Twelve coils are needle-wound round the teeth of a stator stack, and at its front end the wire must be kept off the iron and in place. The stack's end face is the datum. It is 54.08 mm across with a 31 mm bore; its teeth are 4 mm wide, end in shoes at 16.5 mm radius, and the slots' floors are flats 24.2 mm from the axis. Slot liners 0.2 mm thick stand 2.5 mm out of the slots. The coils are of 0.41 mm wire and build up 3.5 mm deep at the outside, less toward the bore. Three 1.2 mm holes on a 51.4 mm circle, behind teeth at 0, 150 and -150°, are free for location. A 53 mm metal bore surrounds the space, a metal shield closes it 9 mm from the datum, and a 30 mm rotor turns inside. The winding runs at up to about 130 °C. 30,000 a year.

The part must insulate, resist heat and carry winding tension in a shape with twelve repeats. I mould it in flame-retardant PA6 with 30% glass, with its flat side on the stack as the parting face.

A pad crosses each tooth, 3.9 mm wide and 3 mm high. It lifts the wire 0.5 mm over the liners' edges, and its 0.8 mm radii spare the enamel.

An outer ring and twelve inner cheeks, all 7.5 mm high, hold the coil heads, which reach about 6.5 mm. The cheeks are 1 mm thick and don't stand into the bore. The ring is 52.6 mm across and keeps 0.2 mm from the surrounding metal. 1.5 mm stays free ahead of it.

Three pegs, 1.05 mm thick and 1.5 mm long, enter the stack's holes. Their uneven spacing allows one position only. Ring and cheeks have 0.5° of draft.

The model, in build123d:

```python
"""End insulator."""

from math import cos, radians, sin
from build123d import *

SLOTS = 12
TOOTH_W = 4
SHOE_X = 16.5
SLOT_FLOOR = 24.2
SLOT_CROWN = 24.8
SLOT_PITCH = 360 / SLOTS
PEG_ANGLES = (0, 150, -150)
PEG_PCD = 51.4
PEG_D = 1.05
PEG_L = 1.5
INSULATOR_H, INSULATOR_D, INSULATOR_PLAY, INSULATOR_DRAFT = 7.5, 52.6, 0.05, 0.5
PAD_H, PAD_R, CHEEK_W, CHEEK_T = 3, 0.8, 6.2, 1
UP = (Align.CENTER, Align.CENTER, Align.MIN)


def turned(point, angle):
    x, y = point
    return x * cos(radians(angle)) - y * sin(radians(angle)), x * sin(radians(angle)) + y * cos(radians(angle))


PEG_HOLES = [turned((PEG_PCD / 2, 0), angle) for angle in PEG_ANGLES]


def outline(corners, plane=Plane.XY):
    """A sketch through corners (x, y) or (x, y, radius)."""
    with BuildSketch(plane) as sketch:
        Polygon(*[corner[:2] for corner in corners], align=None)
        for x, y, radius in [corner for corner in corners if len(corner) == 3]:
            fillet(sketch.vertices().sort_by_distance((x, y, 0))[0], radius)
    return sketch.sketch


d = INSULATOR_D

half_pad, cheek = TOOTH_W / 2 - INSULATOR_PLAY, SHOE_X - CHEEK_T / 2
with BuildPart() as insulator:
    # the outer ring and the inner cheeks keep the coils' heads in place
    with BuildSketch():
        Circle(d / 2)
    extrude(amount=INSULATOR_H, taper=INSULATOR_DRAFT)
    with BuildSketch():
        RegularPolygon(SLOT_FLOOR + INSULATOR_PLAY, SLOTS, major_radius=False, rotation=SLOT_PITCH / 2)
    extrude(amount=INSULATOR_H, taper=-INSULATOR_DRAFT, mode=Mode.SUBTRACT)
    with BuildSketch():
        with PolarLocations(cheek, SLOTS):
            Rectangle(CHEEK_T, CHEEK_W)
    extrude(amount=INSULATOR_H, taper=INSULATOR_DRAFT)
    # a pad with round edges over each tooth lifts the wire over the slot liners' edges
    pad = [(-half_pad, 0), (half_pad, 0), (half_pad, PAD_H, PAD_R), (-half_pad, PAD_H, PAD_R)]
    for k in range(SLOTS):
        extrude(outline(pad, Plane.YZ.offset(cheek)).rotate(Axis.Z, k * SLOT_PITCH), SLOT_CROWN - cheek, dir=(*turned((1, 0), k * SLOT_PITCH), 0))
    with Locations(*[(x, y, -PEG_L) for x, y in PEG_HOLES]):
        Cone(PEG_D / 2 - 0.1, PEG_D / 2, PEG_L, align=UP)

result = insulator.part
```
